On the robot's right side a small laser scanner looks out sideways-on: its beam sweeps an upright plane that runs fore and aft. Please design the hood that protects it and carries a lamp's lens. There is one on this side, 1,500 a year.

From the robot's middle plane (x), with y to the rear and height from the floor: the hood sits on a plinth that ends at x = 218. The plinth is 120 mm wide there at height 863 and 123 mm at its top, and its rounded bottom is at 784. Screws come through it at (y -26, height 871) and (26, 887), 3.9 mm thread-forming. The scanner's head is 34 mm across, centred at y = 0, height 830, and reaches x = 230. Its view must stay open to the front, below and behind. A lamp bar sits on the plinth at height 897. Its light leaves through a flat lens, 88 x 21 x 1 mm, centred at x = 226, height 907, sloping 56 degrees from level and rising to the rear by 0.3 mm per mm. Stay within x = 250, the robot's half width. Guests will brush against it, and stray lamp light must not reach the scanner.

Keeping three directions open leaves the hood only its roof and an outer shield. It is moulded in ABS with a 2.5 mm wall and pulled straight off sideways.

Below height 863 the front, bottom and rear walls are cut back to a lip behind the outer face, 7 mm deep in front, 6 mm at the bottom and 5 mm at the rear. The beam passes inside that lip, which also stiffens the hanging shield. The shield reaches x = 246 at its shoulder, 16 mm beyond the scanner's head.

Above the slot a ceiling about 2 mm thick shuts the lamp's chamber off from the scanner. The roof over it slopes at 56 degrees to carry the lens, which sticks on around an opening 4 mm smaller on every side.

Both screw bosses stand in the roof chamber, out of the beam, and are screwed from inside the plinth, so no head shows. The shoulder is rounded to 14 mm for passing hips and sleeves. Guests brush against the edge round the shield's outer face too, in front, below and behind; left sharp, it could scratch them or catch a sleeve, so it is rounded to 2 mm. The round runs on up both sides of the roof to the plinth. The plinth's designer is asked to round its two roof edges to 2 mm as well, since sharp ones would stand up to 0.8 mm proud of the hood at the joint.

CAD program (CadQuery, mm):

```python
"""Right hood."""

import math
import cadquery as cq

DRAFT, LEAST_DRAFT = math.tan(math.radians(1)), math.tan(math.radians(0.6))
PILOT, BOSS = 3.2, 7.8  # for 3.9 mm thread-forming screws
POD_ROOT, POD_TIP = (190, 66, 779), (249, 49, 789)  # x, half width, bottom
POD_SPLIT_X, POD_SLOT_Z, POD_SKEW, POD_WALL = 218, 863, 0.3, 2.5
POD_SHOULDER, POD_PITCH = (246, 878), 56  # its edge at y = 0, and its slope in degrees
POD_CHIN = (240, 785)
POD_EDGE_R = 2  # round the shield's outer face, where guests brush against it
POD_LENS, POD_LENS_UP = (88, 21, 1), 35
POD_SCREWS = [(y, POD_SHOULDER[1] + 1 + POD_SKEW * y) for y in (-26, 26)]


def outline(workplane, points):
    """A closed outline through corners (x, y), or (x, y, radius) where they are rounded."""
    corners = [cq.Vector(*p[:2]) for p in points]
    for k, (point, at) in enumerate(zip(points, corners)):
        start = at
        if len(point) == 3:
            back = (corners[k - 1] - at).normalized()
            on = (corners[(k + 1) % len(corners)] - at).normalized()
            half = back.getAngle(on) / 2
            start = at + back * (point[2] / math.tan(half))
            middle = at + (back + on).normalized() * (point[2] / math.sin(half) - point[2])
            end = at + on * (point[2] / math.tan(half))
        workplane = workplane.lineTo(start.x, start.y) if k else workplane.moveTo(start.x, start.y)
        if len(point) == 3:
            workplane = workplane.threePointArc(middle, end)
    return workplane.close()


def along_y(points):
    """An outline drawn in (x, z), run across the whole pod."""
    return outline(cq.Workplane("XZ", origin=(0, 100, 0)), points).extrude(200)


def boss(at, way, d, length=60):
    """A drafted boss whose free end lies at the point, growing along way into its wall."""
    return cq.Solid.makeCone(d / 2, d / 2 + length * DRAFT, length, cq.Vector(*at), cq.Vector(*way))


def screw_pilot(at, way, depth):
    at, way = cq.Vector(*at), cq.Vector(*way)
    return cq.Solid.makeCone(PILOT / 2, PILOT / 2 - (depth + 1) * LEAST_DRAFT, depth + 1, at - way, way)


def pod(inset=0.0):
    """The right pod's outer body, or what lies inset inside it."""
    def shield(x, half, bottom):
        half, bottom = half - inset, bottom + inset
        return outline(
            cq.Workplane("YZ", origin=(x, 0, 0)),
            [(-half, bottom, half - 2), (half, bottom, half - 2), (half + 6, 1000), (-half - 6, 1000)],
        ).val()

    pitch = math.radians(POD_PITCH)
    x, z = POD_SHOULDER[0] - inset, POD_SHOULDER[1] - inset * math.tan(math.radians(45) - pitch / 2)
    lean = (POD_SHOULDER[0] - POD_CHIN[0]) / (POD_SHOULDER[1] - POD_CHIN[1])
    side = outline(
        cq.Workplane("XZ", origin=(0, -100, -100 * POD_SKEW)),
        [(x - 160 * lean, z - 160), (x, z, 14 - inset), (x - 70, z + 70 * math.tan(pitch)), (x - 70, z - 160)],
    ).val()
    roof = cq.Solid.extrudeLinear(side, [], cq.Vector(0, 200, 200 * POD_SKEW))
    body = cq.Solid.makeLoft([shield(*POD_ROOT), shield(*POD_TIP)], True)
    return cq.Workplane(obj=body).intersect(cq.Workplane(obj=roof))


def pod_lens_plane():
    pitch = math.radians(POD_PITCH)
    up, across = cq.Vector(-math.cos(pitch), 0, math.sin(pitch)), cq.Vector(0, 1, POD_SKEW)
    return cq.Plane(cq.Vector(POD_SHOULDER[0], 0, POD_SHOULDER[1]) + up * POD_LENS_UP, across, across.cross(up))


def pod_lens_opening(inset=0.0):
    x, y = POD_LENS[0] / 2 - inset, POD_LENS[1] / 2 - inset
    wire = outline(
        cq.Workplane(pod_lens_plane()),
        [(-x - 2, -y, 1.5), (x - 2, -y, 1.5), (x + 2, y, 1.5), (-x + 2, y, 1.5)],
    ).val()
    return cq.Solid.extrudeLinear(wire.translate(cq.Vector(2, 0, 0)), [], cq.Vector(-6, 0, 0))


def pod_slot():
    """The way out for the pod scanner's beam: to the front, below and behind."""
    top, lean = POD_SLOT_Z, (POD_SHOULDER[0] - POD_CHIN[0]) / (POD_SHOULDER[1] - POD_CHIN[1])
    x = POD_SHOULDER[0] - 6
    return along_y([(200, 760), (x - 118 * lean, 760), (x - 15 * lean, top - 0.7, 4), (200, top)])


ceiling = along_y([(200, POD_SLOT_Z + 0.4), (260, POD_SLOT_Z - 0.4), (260, POD_SLOT_Z + 2.4), (200, POD_SLOT_Z + 1.6)])
inside = pod(POD_WALL)
for y, z in POD_SCREWS:
    inside = inside.cut(cq.Workplane(obj=boss((POD_SPLIT_X, y, z), (1, 0, 0), BOSS)))
inside = inside.cut(ceiling)

outboard = cq.Workplane(origin=(POD_SPLIT_X, -400, 0)).box(400 - POD_SPLIT_X, 800, 1100, centered=False)
hood = (
    pod()
    .intersect(outboard)
    # from the lowest edge it runs on round the outer face and up the roof's sides
    .edges(cq.selectors.NearestToPointSelector((POD_CHIN[0], 0, POD_CHIN[1])))
    .fillet(POD_EDGE_R)
    .cut(inside)
    .cut(pod_slot())
)
for y, z in POD_SCREWS:
    hood = hood.cut(cq.Workplane(obj=screw_pilot((POD_SPLIT_X, y, z), (1, 0, 0), 22)))
hood = hood.cut(cq.Workplane(obj=pod_lens_opening(4)))

result = hood
```
